The horn of a micro servo sits on this part, which turns it with 7.4 mN m at stall and takes a 5 N push when the horn is fitted. Measured up from its underside, a 0.6 mm sensor shaft enters to 1.9 mm, its last 1.2 mm flatted to 0.45 mm across; the driving pinion (8 teeth, module 0.15, 20°, shift +0.5, tip 1.62 mm), 2.82 mm away, reaches 1.35 mm, and 3.625:1 is wanted. The case has a roof at 1.45 mm with a 2.98 mm bearing up to its top at 2.5 mm, and a stop track of 2.05 mm radius, 210° long and reaching 1.9 mm, centred opposite the shaft's flat at mid travel; travel is 180°, the horn's spline is the 2.9 mm, 24-tooth standard with a centre screw, and 300,000 are made a year.

Wheel, stop, journal and spline must keep their angles and run on one axis, so they are one acetal moulding, formed in one mould half.

The wheel has 29 teeth. Stall puts 3.35 N on them, or about 58 MPa at a root with one tip loaded, so the face uses the full 1.35 mm. Above it a 2.95 mm journal runs with 0.03 mm of play.

The stop is a nib 30° wide, which leaves 180° of the 210° track. It stands opposite the bore's flat, so pressing the gear on sets the stops to the sensor.

The bore grips the shaft by 0.01 mm and ends at the shaft's top. The 5 N push therefore goes into the shaft and not into the gears below. 0.7 mm of solid plastic separates it from the 0.64 mm pilot for the horn's screw. The spline is 1.7 mm high, with a 1.7 mm round tip above.

CAD program (build123d, mm):

```python
"""Output gear."""

import math
from build123d import *

HEIGHT = 16
DECK = 10.8
FAST_STAGE, LAST_STAGE = (0.12, (10, 0.6, 1.56), (37, -0.6, 4.58)), (0.15, (8, 0.5, 1.62), (29, -0.18, 4.6))
STAGES = [FAST_STAGE, FAST_STAGE, FAST_STAGE, LAST_STAGE]
CENTRES = 2.82  # of every stage
PRESSURE_ANGLE, BACKLASH, ROOT_CLEARANCE = 20, 0.012, 0.015
ROOT_FILLET = 0.3  # in modules
FACES = [0.55, 0.55, 0.75, 1.35]
WEB_THICK = 0.7
WHEEL_GAP = 0.15
COLLAR_HIGH = 0.1
BORE_CHAMFER = 0.04
THICKNESSES = [WEB_THICK, WEB_THICK, FACES[2]]
LEVELS = [DECK + COLLAR_HIGH + sum(THICKNESSES[:k]) + k * WHEEL_GAP for k in range(4)]  # undersides of the wheels
GRIP = 0.01
SPLINE_D, SPLINE_ROOT_D, SPLINE_TEETH, SPLINE_TOP = 2.9, 2.7, 24, 17.7
TIP_D, TIP_TOP = 1.7, 18.4
HORN_PILOT_D, HORN_PILOT_DEEP = 0.64, 2.3  # for the horn's screw
JOURNAL_D = 2.95
NIB_R, NIB_ANGLE, NIB_TOP = 1.95, 30, 15.3  # the stop nib runs in a track in the roof, under the bearing
POT_SHAFT_D = 0.6
POT_SHAFT_TOP = 15.4
POT_SHAFT_FLAT, POT_FLAT_LONG = 0.45, 1.2  # the flat begins well inside the output gear, past the greatest bending
UP = (Align.CENTER, Align.CENTER, Align.MIN)


def polar(radius, degrees):
    return radius * math.cos(math.radians(degrees)), radius * math.sin(math.radians(degrees))


def level(z):
    return Plane.XY.offset(z)


def involute_teeth(module, gear, mate):
    """A spur gear's outline with a tooth on +x."""
    teeth, shift, tip_d = gear
    pressure = math.radians(PRESSURE_ANGLE)
    base_r, tip_r, root_r = module * teeth / 2 * math.cos(pressure), tip_d / 2, CENTRES - mate[2] / 2 - ROOT_CLEARANCE

    def half_tooth(radius):
        roll = math.acos(base_r / radius)
        at_pitch = (math.pi / 2 + 2 * shift * math.tan(pressure) - BACKLASH / 2 / module) / teeth
        return math.degrees(at_pitch + math.tan(pressure) - pressure - math.tan(roll) + roll)

    foot, step = half_tooth(base_r), 360 / teeth
    with BuildLine() as pitch:  # a tooth and the gap after it
        for side in (-1, 1):
            ThreePointArc(*[polar(r, side * half_tooth(r)) for r in (base_r, (base_r + tip_r) / 2, tip_r)])
        Line(polar(tip_r, -half_tooth(tip_r)), polar(tip_r, half_tooth(tip_r)))
        FilletPolyline(polar(base_r, foot), polar(root_r, foot), polar(root_r, step - foot), polar(base_r, step - foot), radius=ROOT_FILLET * module)
    with BuildSketch() as outline:
        make_face([edge.rotate(Axis.Z, k * step) for k in range(teeth) for edge in pitch.edges()])
    return outline.sketch


def wheel_outline(stage):
    module, pinion, wheel = STAGES[stage]
    return involute_teeth(module, wheel, pinion)


def sector(radius, angle):
    """A slice of a disc, about -x."""
    with BuildSketch() as outline:
        with BuildLine():
            arc = CenterArc((0, 0), radius, 180 - angle / 2, angle)
            Polyline(arc @ 1, (0, 0), arc @ 0)
        make_face()
    return outline.sketch


def flatted(d, across):
    """A round with one flat, on +x."""
    with BuildSketch() as outline:
        Circle(d / 2)
        with Locations((across - d / 2, 0)):
            Rectangle(d, d, align=(Align.MIN, Align.CENTER), mode=Mode.SUBTRACT)
    return outline.sketch


def bore_mouth(bore):
    """The lead-in of a gear's bore, in its underside."""
    with BuildPart() as mouth:
        Cone(bore / 2 + BORE_CHAMFER, bore / 2, BORE_CHAMFER, align=UP)
    return mouth.part


def keyed_bore(d, across, round_long, deep):
    """A bore that grips a shaft with a flat; the flat's end stops on the step."""
    key, mouth = flatted(d - GRIP, across - GRIP), bore_mouth(d - GRIP)
    with BuildPart() as bore:
        extrude(key, amount=deep)
        Cylinder((d - GRIP) / 2, round_long, align=UP)
        add(mouth)
    return bore.part


def output_bore():
    """It ends where the potentiometer's shaft does, so the gear can't be pushed further down."""
    deep = POT_SHAFT_TOP - LEVELS[3]
    return keyed_bore(POT_SHAFT_D, POT_SHAFT_FLAT, deep - POT_FLAT_LONG, deep)


wheel, nib, bore = wheel_outline(3), sector(NIB_R, NIB_ANGLE), output_bore()
foot, step = LEVELS[3], 360 / SPLINE_TEETH
with BuildPart() as gear:
    with BuildSketch(level(HEIGHT - foot)):  # spline, with round crests and roots
        with BuildLine():
            Spline(*[polar((SPLINE_ROOT_D if k % 2 else SPLINE_D) / 2, k * step / 2) for k in range(2 * SPLINE_TEETH)], periodic=True)
        make_face()
    extrude(amount=SPLINE_TOP - HEIGHT)
    with Locations(level(SPLINE_TOP - foot)):
        Cylinder(TIP_D / 2, TIP_TOP - SPLINE_TOP, align=UP)
    fillet(gear.edges().group_by(Axis.Z)[-1], 0.2)
    Cylinder(JOURNAL_D / 2, HEIGHT - foot, align=UP)
    extrude(wheel, amount=FACES[3], dir=(0, 0, 1))
    extrude(nib, amount=NIB_TOP - foot, dir=(0, 0, 1))
    add(bore, mode=Mode.SUBTRACT)
    with Locations(level(TIP_TOP - foot)):
        Hole(HORN_PILOT_D / 2, HORN_PILOT_DEEP)

result = gear.part
```
